- Pushes a ratchet round when the charging handle of a circuit breaker is pulled, and slips back over it on the return.
- Datum: the ratchet's axis.
- Ratchet: 31 teeth with radial faces at 10° pitch, roots at radius 22.5, tips at 25, 4.8 mm thick, hardened.
- Pivot: a hardened 7.9 mm pin on the handle's arm, 34 mm from the axis, with 5.2 mm between arm and head. The driven tooth's face is 33° ahead of it.
- A light tension spring of 3 N hooks on at the side away from the tooth; its peg on the arm is 15 mm behind the pin and 23 mm further out.
- Load: 200 N at 100 mm on the handle.
- Greased once for 10,000 charges of six strokes.
- 4,000 a year.

A pull of 200 N at 100 mm is 20 N m, or 840 N at the teeth's mean radius of 23.75 mm. On a face 2.5 x 4.8 mm that is 70 MPa, repeated over a long life, so the surface must be hard. The pawl is cut by laser from 5 mm of 16MnCr5, drilled and case-hardened; its 8 mm bore is then ground.

The nose reaches the tooth's root and has a nearly radial face. Measured along the nose's radius, the pin lies 34 x cos 33° = 28.5 mm out, which is 4.8 mm outside the line of the push. The load therefore draws the nose into the tooth, and the spring has only to bring it down after each slip.

The spring's eye sits on a short arm, 11 mm behind the pin. A 2 mm hole there takes the hook.

The model, in OpenSCAD:

```openscad
// Drive pawl. The origin is the pivot's axis, and z runs toward the handle's arm.
// The ratchet's axis lies at -polar(PAWL_R, DRIVE_NOSE - PAWL_REACH), 34 mm away.

$fn = 96;

LEVER_T = 5;
RATCHET_ROOT = 22.5;
DRIVE_NOSE = 125;
PAWL_REACH = 33;
PAWL_R = 34;
DRIVE_PAWL_HOOK = [11, 1];
PAWL_BORE = 8;
eps = 0.01;

function polar(r, angle) = r * [cos(angle), sin(angle)];
function heading(v) = atan2(v.y, v.x);
function unit(v) = v / norm(v);
function xy(c) = [c.x, c.y];
function rounded(v, r) = [v.x, v.y, r];

// A point at radius r about the ratchet's axis, in the pawl's frame.
function on(r, back) = polar(r, DRIVE_NOSE - back) - polar(PAWL_R, DRIVE_NOSE - PAWL_REACH);

// The arc of radius r that rounds corner b between its neighbours a and c.
function fillet(a, b, c, r, steps = 24) =
    let (
        u = unit(a - b),
        v = unit(c - b),
        half = acos(u * v) / 2,
        centre = b + unit(u + v) * r / sin(half),
        start = heading(b + u * r / tan(half) - centre),
        turn = heading(b + v * r / tan(half) - centre) - start,
        sweep = turn - 360 * round(turn / 360)
    )
    [for (i = [0 : steps]) centre + polar(r, start + sweep * i / steps)];

// A face through corners [x, y]; a corner [x, y, r] is rounded.
module outline(corners) {
    n = len(corners);
    polygon([
        for (i = [0 : n - 1])
            let (b = corners[i])
            each len(b) == 3
                ? fillet(xy(corners[(i + n - 1) % n]), xy(b), xy(corners[(i + 1) % n]), b[2])
                : [b]
    ]);
}

// Two circles and the straight flanks between them.
module arm(a, ra, b, rb) {
    hull() {
        translate(a) circle(ra);
        translate(b) circle(rb);
    }
}

// Round hole.
module hole(d, place) {
    translate([place.x, place.y, -eps])
        cylinder(d = d, h = LEVER_T + 2 * eps);
}

difference() {
    linear_extrude(LEVER_T) {
        outline([
            on(RATCHET_ROOT, 0.2),
            on(RATCHET_ROOT, 1.5),
            rounded(on(26.5, 11), 5),
            on(29, PAWL_REACH),
            on(39, PAWL_REACH - 3),
            rounded(on(30, 0.2), 4)
        ]);
        arm([0, 0], 7, DRIVE_PAWL_HOOK, 2.5);
    }
    hole(PAWL_BORE, [0, 0]);
    hole(2, DRIVE_PAWL_HOOK);
}
```
